A soft hose, 9.5 mm bore and 14.3 mm outside, trails behind a pool cleaner and must whip about to stir up fine dirt. This part ends the hose: it has to turn the water inside, at about 0.9 bar and never over 1.5, into a fast stream using no more than 10 l/min, and stay in place against the pressure. It drags over vinyl and tile in chlorinated water, so nothing should stand out past the hose; 20,000 a year.

The flow limit fixes the jet. At 0.9 bar water leaves at 13.4 m/s, and a 4 mm hole with a coefficient of 0.8 passes 12.6 × 13.4 × 0.8, about 8 l/min. The reaction is up to 2.3 N, which swings the soft hose.

The tip pushes into the hose on a barb 16 mm long with a ridge 10.4 mm across, 0.9 mm over the bore. At 1.5 bar the water pushes it out with 0.15 × 71 mm² = 11 N; the grip is to be tested.

Outside the hose there is only a 2 mm flange, flush with it at 14.3 mm and bevelled at its edge, so nothing scratches or catches. The bore narrows from 6.4 mm to the jet over a short cone.

Acetal is hard enough to keep the hole's size with sand in the water. The part is injection moulded, and a single pin cores the bore.

The model, in OpenSCAD:

```openscad
// Tail tip. The nozzle in the end of the tail; z runs into the hose.

$fn = 96;

BARB_L = 16;
TAIL_BORE = 9.5;  // 3/8 x 9/16 inch sweep hose
TAIL_D = 14.3;
TAIL_JET = 4;
eps = 0.01;

// The solid that a profile of (radius, height) points sweeps about the z axis.
module turned(profile) {
    rotate_extrude() polygon(profile);
}

// A hose barb that stands out from root, for a hose of that bore.
module barb(root, bore, length = BARB_L) {
    r = bore / 2;
    tip = root + length;
    turned([
        [0, root - 1], [r, root - 1], [r, tip - 5.5],
        [r + 0.45, tip - 5.4], [r + 0.45, tip - 4.5],
        [r - 0.3, tip], [0, tip]
    ]);
}

module tail_tip_bore() {
    turned([
        [0, -2 - eps], [TAIL_JET / 2, -2 - eps], [TAIL_JET / 2, -2],
        [3, 2], [3.2, BARB_L], [3.2, BARB_L + eps], [0, BARB_L + eps]
    ]);
}

difference() {
    union() {
        turned([
            [0, -2], [TAIL_D / 2 - 0.5, -2], [TAIL_D / 2, -1.5],
            [TAIL_D / 2, 0], [0, 0]
        ]);
        barb(0, TAIL_BORE);
    }
    tail_tip_bore();
}
```
